This cover closes the rod end of a small air cylinder and hangs the unit from a bracket on a moving arm, so grams count. Take z = 0 at the bracket's rear face, positive toward the piston.

- Bracket: 22 mm hole, 4 to 6 mm thick, then a 7 mm nut, M22 × 1.5.
- Barrel: 25 mm bore, end at z = 16, rolled inward at z = 18.7, 0.8 mm deep on a 2.5 mm radius. O-ring 22.5 × 1.5.
- Bumper: back at z = 27, 3 mm thick; 17.2 mm bore with a 1 mm lip of 16 mm bore at its back.
- On the axis: 9.97 mm rod, bush 10 × 12 × 10 carrying 25 N sideways, snap-in seal 10 × 14 for a 3 mm groove.
- Air: one radial R1/8 fitting, needing 7.4 mm of thread and reaching 8.5 mm deep.

Proof pressure 1.5 MPa; wiped wet. 50,000 a year.

Nearly everything here is round about one axis, so I turn it from 6061-T6 bar in two chuckings and clear anodise it against the wet. The nose is 14 mm long, since bracket and nut take up to 13 mm. A 21.9 mm collar centres it in the bracket's hole.

The port decides the middle. On a 30 mm body, at z = 8, its thread runs from 1.1 to 8.75 mm deep and breaks into a 12.5 mm bore. That gives 7.6 mm of thread and keeps the fitting 1.5 mm off the rod. The air goes on through the ring gap around the rod.

The bush seat runs from z = -8 to 2, just clear of the port's thread, with the seal's groove ahead of it. The spigot is 24.94 mm, with a round groove for the barrel's rolled end, an O-ring groove inboard of it, and a 17 mm boss with a 16 mm neck for the bumper. Two milled flats, 28 mm across, hold the body while the nut is tightened.

CAD program (build123d, mm):

```python
"""Front cover."""

from build123d import *

BORE = 25
LEAD = 0.3  # lead-in of bores and seats
COVER_D = 30
COVER_LENGTH = 16
COVER_EDGE = 0.4
SPIGOT_D = BORE - 0.06
SPIGOT_LENGTH = 13
SPIGOT_LEAD = 0.5
SPIGOT_END = COVER_LENGTH + SPIGOT_LENGTH
RING_GROOVE_D, RING_GROOVE_WIDTH = 22.6, 2
RING_GROOVE_Z = COVER_LENGTH + 6.5
BOSS_D, BOSS_LENGTH = 17, 2  # carries the bumper
BOSS_NECK_D, BOSS_NECK_WIDTH = 16, 1.1
BUMPER_SEAT = SPIGOT_END - BOSS_LENGTH
PORT_D = 9.728
PORT_Z = COVER_LENGTH / 2
PORT_SINK_D = 12
PORT_DRILL = 8.6  # minor diameter of Rp1/8: 8.495 to 8.637
PORT_DEPTH, PORT_THREAD_DEPTH = 15, 13.5  # from the crown
NOSE_D = 22
NOSE_LENGTH, NOSE_THREAD_LENGTH = 14, 10
NOSE_CHAMFER = 1
NOSE_RELIEF_D = 19.7  # just under the thread's root
COLLAR_D, COLLAR_LENGTH = NOSE_D - 0.1, 1.5  # centres the nose in a 22 hole
COVER_FLATS, COVER_FLAT_LENGTH = 28, 8
COVER_FLAT_DEPTH = (COVER_D - COVER_FLATS) / 2
MOUTH_D, MOUTH_LENGTH = 12, 1.2
SEAL_GROOVE_D, SEAL_GROOVE_WIDTH = 14, 3
SEAL_GROOVE_Z = MOUTH_LENGTH - NOSE_LENGTH
THROAT_D = 10.5  # between seal and bush
BUSH_SEAT_D = 12.02  # as bored; the anodising brings it to the middle of 12 H7
BUSH_Z = -8  # the bush ends short of the port
GALLERY_D, GALLERY_LEAD = 12.5, 1  # leads the air along the rod
BUSH_LENGTH = 10
ROLL_Z = 2.7
ROLL_DEPTH = 0.8
ROLL_SEAT_RADIUS = 2.5  # the half-round groove in the spigot
ROLL_CENTRE = BORE / 2 - ROLL_DEPTH + ROLL_SEAT_RADIUS


def outline(points):
    """A half section through (diameter, z) points, on the XZ plane."""
    with BuildSketch(Plane.XZ) as section:
        Polygon(*[(d / 2, z) for d, z in points], align=None)
    return section.sketch


def band(inner_d, outer_d, z, width):
    """The half section of a plain ring or groove, from z upward."""
    return outline([(inner_d, z), (outer_d, z), (outer_d, z + width), (inner_d, z + width)])


def disc(radius, at_radius, z):
    """A round half section, on the XZ plane."""
    with BuildSketch(Plane.XZ) as section:
        with Locations((at_radius, z)):
            Circle(radius)
    return section.sketch


def cover_profile():
    """The outside of a cover, from the end of its boss to its outer end."""
    return [
        (BOSS_D - 2 * LEAD, SPIGOT_END),
        (BOSS_D, SPIGOT_END - LEAD),
        (BOSS_D, BUMPER_SEAT),
        (SPIGOT_D - SPIGOT_LEAD, BUMPER_SEAT),
        (SPIGOT_D, BUMPER_SEAT - SPIGOT_LEAD),
        (SPIGOT_D, COVER_LENGTH),
        (COVER_D - 2 * COVER_EDGE, COVER_LENGTH),
        (COVER_D, COVER_LENGTH - COVER_EDGE),
        (COVER_D, COVER_EDGE),
        (COVER_D - 2 * COVER_EDGE, 0),
    ]


def cover_body():
    """The body, the spigot with its three grooves, and the port."""
    with BuildPart() as cover:
        revolve(outline([(0, SPIGOT_END), *cover_profile(), (0, 0)]), Axis.Z)
        revolve(disc(ROLL_SEAT_RADIUS, ROLL_CENTRE, COVER_LENGTH + ROLL_Z), Axis.Z, mode=Mode.SUBTRACT)
        revolve(band(RING_GROOVE_D, COVER_D, RING_GROOVE_Z, RING_GROOVE_WIDTH), Axis.Z, mode=Mode.SUBTRACT)
        revolve(band(BOSS_NECK_D, COVER_D, BUMPER_SEAT, BOSS_NECK_WIDTH), Axis.Z, mode=Mode.SUBTRACT)
        with Locations(Plane((COVER_D / 2, 0, PORT_Z), x_dir=(0, 1, 0), z_dir=(1, 0, 0))):
            CounterSinkHole(PORT_D / 2, PORT_SINK_D / 2, PORT_THREAD_DEPTH, counter_sink_angle=90)
            Hole(PORT_DRILL / 2, PORT_DEPTH)
    return cover.part


def nose_profile():
    """The outside of the nose, from its face to the mounting shoulder."""
    thread_end = NOSE_THREAD_LENGTH - NOSE_LENGTH
    return [
        (NOSE_D - 2 * NOSE_CHAMFER, -NOSE_LENGTH),
        (NOSE_D, NOSE_CHAMFER - NOSE_LENGTH),
        (NOSE_D, thread_end),
        (NOSE_RELIEF_D, thread_end),
        (NOSE_RELIEF_D, -COLLAR_LENGTH),
        (COLLAR_D, -COLLAR_LENGTH),
        (COLLAR_D, 0),
    ]


def gallery_profile():
    """The front cover's bore, from the spigot's end to the bush's shoulder."""
    return [
        (GALLERY_D + 2 * LEAD, SPIGOT_END),
        (GALLERY_D, SPIGOT_END - LEAD),
        (GALLERY_D, BUSH_Z + BUSH_LENGTH + GALLERY_LEAD),
        (BUSH_SEAT_D, BUSH_Z + BUSH_LENGTH),
        (BUSH_SEAT_D, BUSH_Z),
        (THROAT_D, BUSH_Z),
    ]


def mouth_profile():
    """The mouth of the nose, from its face to the seal's groove."""
    return [(MOUTH_D + LEAD, -NOSE_LENGTH), (MOUTH_D, LEAD - NOSE_LENGTH), (MOUTH_D, SEAL_GROOVE_Z)]


with BuildPart() as cover:
    add(cover_body())
    revolve(outline([(0, -NOSE_LENGTH), *nose_profile(), (0, 0)]), Axis.Z)
    bore = [(0, SPIGOT_END), *gallery_profile(), (THROAT_D, SEAL_GROOVE_Z), *mouth_profile()[::-1], (0, -NOSE_LENGTH)]
    revolve(outline(bore), Axis.Z, mode=Mode.SUBTRACT)
    revolve(band(0, SEAL_GROOVE_D, SEAL_GROOVE_Z, SEAL_GROOVE_WIDTH), Axis.Z, mode=Mode.SUBTRACT)
    # Two spanner flats, square to the port, that run out at 45 degrees
    floor, beyond = COVER_FLATS / 2, 2 * COVER_FLAT_DEPTH
    with BuildSketch(Plane.YZ):
        Polygon((floor, 0), (floor + beyond, 0), (floor + beyond, COVER_FLAT_LENGTH + beyond), (floor, COVER_FLAT_LENGTH), align=None)
        mirror(about=Plane.YZ)
    extrude(amount=COVER_D / 2, both=True, mode=Mode.SUBTRACT)

result = cover.part
```
